Over the filler opening in a robot's lid lies a loose cap. It keeps dirt out; a bung underneath seals the tank. Zero is the opening's centre, y backward.
- Rebate in the lid: 112 across, 1.5 deep. The bore below it is 106.9.
- The cap must lie flush and lift out with a gloved finger, without a tool.
- The bung's grip reaches up to 13 below the lid's top.
- The lid has grooves 1.2 wide and 0.4 deep at ±45 degrees, 24 apart, with two of them crossing at (78, −95). They should appear to run on across the cap.
- Splashes of disinfectant. 600 a year.

With no sealing to do, the cap can be a simple stepped disc. It is moulded in ABS, which forms the grooves and the step in the same shot.

The upper disc is 111.2 across and 1.5 thick: flush in the rebate, with 0.4 of play all round. Below it a plug of 106, also 1.5 thick, enters the bore with about 0.45 a side. The rebate's wall stops the cap from sliding first, after 0.4; the plug stiffens the disc. A jolt that lifts the disc out of the rebate, by 1.5, lifts the plug out of the bore too; the plug then catches only on the rebate's wall, after 3. Together they are 3 thick and stay 10 above the bung's grip.

For the finger, a notch 36 wide and 24 deep is cut right through at the rear edge, with R12 corners. An opening is acceptable there because the bung closes the tank. A raised knob would not lie flush.

The grooves are 0.4 deep on the lid's lines and stop 3.6 short of the rim, which leaves a plain border.

CAD program (CadQuery, mm):

```python
"""Fill cap. Lies flush in the lid's rebate, which is z = 0, over the tank's bung; the notch takes a gloved finger."""

import cadquery as cq

WALL = 3
LID_W = 280
LID_PLAY = 0.4
LID_GRID = 24
LID_GROOVE = (1.2, 0.4)
FILLER_AT, FILL_CAP_D, FINGER_NOTCH = (-78, 103), 112, (36, 24)  # the opening's place in the lid, the rebate's diameter, and the notch's width and depth
FUNNEL = (106, 107)
PIPE_Y = 8


def diamonds():
    """The grooves that run across lid and fill cap."""
    pattern = cq.Workplane("XY")
    for angle in (45, -45):
        pattern = pattern.union(
            cq.Workplane("XY", origin=(0, PIPE_Y, 0))
            .transformed(rotate=(0, 0, angle))
            .rarray(LID_GRID, 1, 17, 1)
            .rect(LID_GROOVE[0], 2 * LID_W)
            .extrude(-LID_GROOVE[1])
        )
    return pattern


d = FILL_CAP_D - 2 * LID_PLAY
cap = (
    cq.Workplane("XY")
    .circle(d / 2)
    .extrude(WALL / 2)
    .union(cq.Workplane("XY").circle(FUNNEL[0] / 2).extrude(-WALL / 2))
)

grooves = (
    diamonds()
    .translate((-FILLER_AT[0], -FILLER_AT[1], WALL / 2))
    .intersect(
        cq.Workplane("XY", origin=(0, 0, WALL / 2))
        .circle(FUNNEL[0] / 2 - 1)
        .extrude(-LID_GROOVE[1])
    )
)

notch = (
    cq.Workplane("XY")
    .box(FINGER_NOTCH[0], 2 * FINGER_NOTCH[1], 2 * WALL)
    .edges("|Z")
    .fillet(12)
    .translate((0, d / 2, 0))
)

result = cap.cut(grooves).cut(notch)
```
